This panel closes the mains end of a server power module and carries handle, fan and inlet. Datum: module centreline x, underside z, panel's outer face; mm.
- Side walls' inner faces 71.9 apart; floor top 0.8, lid underside 38.2.
- Lid ends 1.3 inward, clear of the panel. At the fan the floor is cut away from x -5.5 to 33.2, the lid from x -5.5 to 34.1.
- Inside the right wall: lid's flange down to z 29.5, insulating liner up to z 8.5.
- Fan, 40 square, with a separate 0.5 mm finger guard clamped between it and the panel, ending 29.5 inward: centre (14.3, 20), 4 mm screws 32 apart.
- Snap-in inlet, 20 × 27.5, for 1 mm sheet: (-17, 21).
- 3 mm lamp: (-32, 33).
- Handle ends, 30.8 over their outsides, pivot 4.8 out at x 14.3, z 20, on 2 mm rivet tails.
- Latch swings beside left wall, z 11–29; stop it at x -30.3.
- Lid tongue, 8.6 × 0.8: (-17.3, 37.1).
- M3 screws, with distance inward: floor x -10.2, 8; lid x -29.1, 6; left wall z 6.4, 8; right wall z 20, 33.
- Cord-tie anchor.
- Pulls: handle 100 N, inlet 60 N.
- 100,000 yearly.

The inlet's snaps fix the sheet at 1.0 mm, so strength comes from material and form: S355 steel, stamped in a progressive die and zinc plated.

The handle's lugs are bent out of the fan outlet. The left one hangs on a strip about 5.5 mm wide between outlet and inlet. Half the pull, 50 N, in the middle of 32 mm between fan screws gives 400 N·mm and 436 MPa in flat sheet, which would yield. Each lug therefore stands on a rib 21 mm long and 2.8 mm high.

Four tabs with threaded collars take the screws. The right one is long because only 1.65 mm is free between fan and wall. The 1 mm tab passes there, but tab and collar together need 2 mm, so the screw sits ahead of the fan.

A cut-out at the left lets the latch swing, and its edge is the stop. A slotted tongue at the bottom holds the cord's tie. The 1.55 mm web above the inlet is the weak spot to test.

CAD program (FreeCAD, mm):

```python
"""Rear panel. x and z are the brief's; y runs outward, and the panel's outer face lies at y = 185."""

import math

import FreeCAD as App
import Part
from FreeCAD import Vector

W, L, H = 73.5, 185, 39  # CRPS
T, BEND_R = 0.8, 0.8
INNER = W / 2 - T
FLANGE_Z = 29.5
PLAY = 0.3  # between pressings, and round what they hold
PANEL_T, PANEL_Z, PANEL_FAN = 1, 0.9, 39.6  # the rear panel is higher behind the fan
SEAL_AT = (-29.1, 179)
TONGUE_X = -17.3
TONGUE_W = 8.6
TONGUE_DROP = 1.5
RIGHT_SCREW = (152, 20)
LEFT_SCREW = (177, 6.4)
FLOOR_SCREW, ROOF_SCREW, PANEL_TAB_W = (-10.2, 177), SEAL_AT, 8  # x, y
PANEL_SCREWS = [(1, *RIGHT_SCREW), (-1, *LEFT_SCREW)]
M3 = 3
COLLAR_H = 1
LINER_LOW = 8.5
FAN = 40
FAN_HOLES = 32
FAN_X = 14.3
FAN_Z = FAN / 2
FAN_SCREWS = [(FAN_X + i * FAN_HOLES / 2, FAN_Z + j * FAN_HOLES / 2) for i in (-1, 1) for j in (-1, 1)]
FAN_SCREW_D = 4
OUTLET_D = 36
INLET_X = -17
INLET_Z = 21
INLET_W = 20
INLET_H = 27.5
LAMP_X, LAMP_Z = -32, 33  # above the latch, where no plug hides it
EYE_X, EYE_W, EYE_L = -22, 9, 9  # takes the tie that retains the cord
PIVOT_Y = L + 4.8
PIVOT_TAIL = 2
LUG_X = 16.7
LUG_W = 9
RIB_W = 21
RIB_H = 2.8
LATCH_Z = 20
CATCH_Z = 9
LATCH_STOP_X = -30.3


def sheet(start, corner, end, width, t=PANEL_T, r=BEND_R):
    """Draws bent sheet about its middle line."""
    a, b = start - corner, end - corner
    u, v = a * (1 / a.Length), b * (1 / b.Length)

    def at(p, q):
        return corner + u * p + v * q

    h, s = t / 2, t / 2 + r  # half the sheet, centre of the bend
    inside, outside = s - r * math.sqrt(0.5), s - (r + t) * math.sqrt(0.5)
    outline = [
        Part.LineSegment(at(a.Length, h), at(s, h)),
        Part.Arc(at(s, h), at(inside, inside), at(h, s)),
        Part.LineSegment(at(h, s), at(h, b.Length)),
        Part.LineSegment(at(h, b.Length), at(-h, b.Length)),
        Part.LineSegment(at(-h, b.Length), at(-h, s)),
        Part.Arc(at(-h, s), at(outside, outside), at(s, -h)),
        Part.LineSegment(at(s, -h), at(a.Length, -h)),
        Part.LineSegment(at(a.Length, -h), at(a.Length, h)),
    ]
    return Part.Face(Part.Wire([edge.toShape() for edge in outline])).extrude(width)


def span(u0, u1, v0, v1):
    """Draws a rectangle between its four sides, as thick as the panel."""
    return Part.makeBox(u1 - u0, PANEL_T, v1 - v0, Vector(u0, L - PANEL_T, v0))


def rect(x, z, w, h):
    """Draws a rectangle about its centre, as thick as the panel."""
    return span(x - w / 2, x + w / 2, z - h / 2, z + h / 2)


def disc(x, z, r):
    """Draws a disc about its centre, as thick as the panel."""
    return Part.makeCylinder(r, PANEL_T, Vector(x, L, z), Vector(0, -1, 0))


def rounded(box, axis, r=0.5):
    """Rounds the edges of a box that run along the axis."""
    edges = [e for e in box.Edges if abs(e.tangentAt(e.FirstParameter).dot(axis)) > 0.99]
    return box.makeFillet(r, edges)


def collar(body, place, out, d=M3, h=COLLAR_H, t=PANEL_T):
    """Draws a collar through the sheet, inward from a place on its outer face."""
    ring = Part.makeCylinder((d + t) / 2, t + h, place, out * -1)
    bore = Part.makeCylinder(d / 2, t + h, place, out * -1)
    return body.fuse(ring).cut(bore)


t, bend = PANEL_T, PANEL_T + BEND_R
mid, y, free = INNER - t / 2, L - t / 2, INNER - bend
right, left = (LINER_LOW + 0.5, FLANGE_Z - 1.5), (PANEL_Z + t, LATCH_Z - CATCH_Z - 1)  # z of the two side tabs

panel = span(PLAY - INNER, INNER - PLAY, PANEL_Z, H)
panel = panel.fuse(rounded(rect(FAN_X, FAN_Z, FAN - 3, PANEL_FAN), Vector(0, 1, 0)))
openings = [
    span(free, INNER, right[0] - t, right[1] + t),
    span(free, INNER, 0, 2 * T),
    span(-INNER, -free, 0, LATCH_Z),
    rect(FLOOR_SCREW[0], T, PANEL_TAB_W + 2 * t, 2 * bend),
    rect(ROOF_SCREW[0], H - T, PANEL_TAB_W + 2 * t, 2 * bend),
    span(-INNER, LATCH_STOP_X, LATCH_Z - CATCH_Z - PLAY, LATCH_Z + CATCH_Z + PLAY),  # its edge stops the latch
    rounded(rect(INLET_X, INLET_Z, INLET_W + 0.2, INLET_H + 0.2), Vector(0, 1, 0)),
    rect(TONGUE_X, H - T / 2 - TONGUE_DROP, TONGUE_W + 2 * PLAY, T + 2 * PLAY),
    span(EYE_X - EYE_W / 2 - t, EYE_X + EYE_W / 2 + t, 0, PANEL_Z + bend),
    disc(LAMP_X, LAMP_Z, 1.55),
    *[disc(x, z, FAN_SCREW_D / 2 + 0.15) for x, z in FAN_SCREWS],
    disc(FAN_X, FAN_Z, OUTLET_D / 2),
    rect(FAN_X, FAN_Z, 2 * (LUG_X + BEND_R), RIB_W + 2 * t),
]
for opening in openings:
    panel = panel.cut(opening)

# the eye for the cord's tie
x = EYE_X - EYE_W / 2
eye = sheet(
    Vector(x, y, PANEL_Z + bend + 0.2),
    Vector(x, y, PANEL_Z + t / 2),
    Vector(x, L + EYE_L, PANEL_Z + t / 2),
    Vector(EYE_W, 0, 0),
)
slot = Part.makeBox(EYE_W - 4, 2, t, Vector(EYE_X - (EYE_W - 4) / 2, L + EYE_L - 4, PANEL_Z))
panel = panel.fuse(eye).cut(rounded(slot, Vector(0, 0, 1)))

for screw, face, inward in ((FLOOR_SCREW, T, 1), (ROOF_SCREW, H - T, -1)):  # these tabs take the pull of handle and cord into floor and cover
    x = screw[0] - PANEL_TAB_W / 2
    tab = sheet(
        Vector(x, y, face + inward * (bend + 0.2)),
        Vector(x, y, face + inward * t / 2),
        Vector(x, screw[1] - 4.5, face + inward * t / 2),
        Vector(PANEL_TAB_W, 0, 0),
    )
    panel = collar(panel.fuse(tab), Vector(*screw, face), Vector(0, 0, -inward))

for (side, *screw), (z0, z1) in zip(PANEL_SCREWS, (right, left)):
    tab = sheet(
        Vector(side * (free - 0.2), y, z0),
        Vector(side * mid, y, z0),
        Vector(side * mid, screw[0] - 4.5, z0),
        Vector(0, 0, z1 - z0),
    )
    panel = collar(panel.fuse(tab), Vector(side * INNER, *screw), Vector(side, 0, 0))

    x = FAN_X + side * (LUG_X - t / 2)
    for end, width in ((L + RIB_H, RIB_W), (PIVOT_Y, LUG_W)):  # the handle's lug is bent out of the outlet, on a rib between the fan screws
        z = FAN_Z - width / 2
        lug = sheet(
            Vector(FAN_X + side * (OUTLET_D / 2 + 0.5), y, z),
            Vector(x, y, z),
            Vector(x, end, z),
            Vector(0, 0, width),
        )
        panel = panel.fuse(lug)
    pivot = Vector(x - t / 2, PIVOT_Y, FAN_Z)
    panel = panel.fuse(Part.makeCylinder(LUG_W / 2, t, pivot, Vector(1, 0, 0)))
    panel = panel.cut(Part.makeCylinder(PIVOT_TAIL / 2 + 0.05, t, pivot, Vector(1, 0, 0)))

result = panel.removeSplitter()
Part.show(result)
```
